- Purpose: leads gas from inside a vacuum vessel to a relief valve outside, while melt water and loose charcoal stay behind.
- Datum: the vessel's inner floor, on the port's vertical axis.
- Floor plate: 304L, 11 mm thick; the part passes through it and is sealed to it.
- Valve body: its socket takes a 16 mm tube, horizontal, 68 mm below the datum. The tube ends 60 mm from the port axis.
- Strainer: a mesh thimble for a 16 mm tube, 50 mm long, pushed 10 mm over the upper end.
- Room: a shield hangs 161 mm above the floor.
- Flow: 57 L/min of nitrogen at up to 65 °C, with little pressure loss against an opening pressure of 14 kPa.
- Water lies up to 8 mm deep and may splash.
- Yearly need: 300.

One bent tube does the work of a standpipe, a floor fitting and an elbow, and has no joint of its own. It is 304L, to be welded to floor and valve body.

The wall is 2 mm, which leaves a 12 mm bore. At 57 L/min the gas moves at 0.95 L/s / 113 mm² = 8.4 m/s. Its dynamic pressure is about 40 Pa, negligible beside 14 kPa.

The bend's centreline radius is 32 mm, two diameters. It ends 36 mm below the floor, so the tube is straight where it passes through the plate. Toward the valve 28 mm of straight tube remains for the socket.

The upper end stands 60 mm above the floor. The thimble's lower edge is then at 50 mm, far above 8 mm of water and most splashes.

The model, in build123d:

```python
"""Relief elbow. Origin where its two axes cross, 68 mm below the vessel's inner floor; Z points up, X toward the valve."""

from build123d import *

AXIS_Z = 86
CASE_TOP = 44
PLATE_Z = AXIS_Z + CASE_TOP
PLATE_T = 30
WARM_Z = PLATE_Z + PLATE_T
WARM_T = 9
BASE_Z = WARM_Z + WARM_T
BASE_T = 11
RELIEF_Z = 112
ELBOW_D = 16
ELBOW_WALL = 2
ELBOW_R = 32
ELBOW_RUN = 60
STANDPIPE_Z = BASE_Z + BASE_T + 60


def make_pipe(d, wall, radius, *corners):
    with BuildPart() as pipe:
        with BuildLine() as path:
            FilletPolyline(*corners, radius=radius)
        with BuildSketch(Plane(corners[0], z_dir=Vector(corners[1]) - corners[0])):
            Circle(d / 2)
            Circle(d / 2 - wall, mode=Mode.SUBTRACT)
        sweep(path=path.wire())
    return pipe.part


result = make_pipe(ELBOW_D, ELBOW_WALL, ELBOW_R, (0, 0, STANDPIPE_Z - RELIEF_Z), (0, 0, 0), (ELBOW_RUN, 0, 0))
```
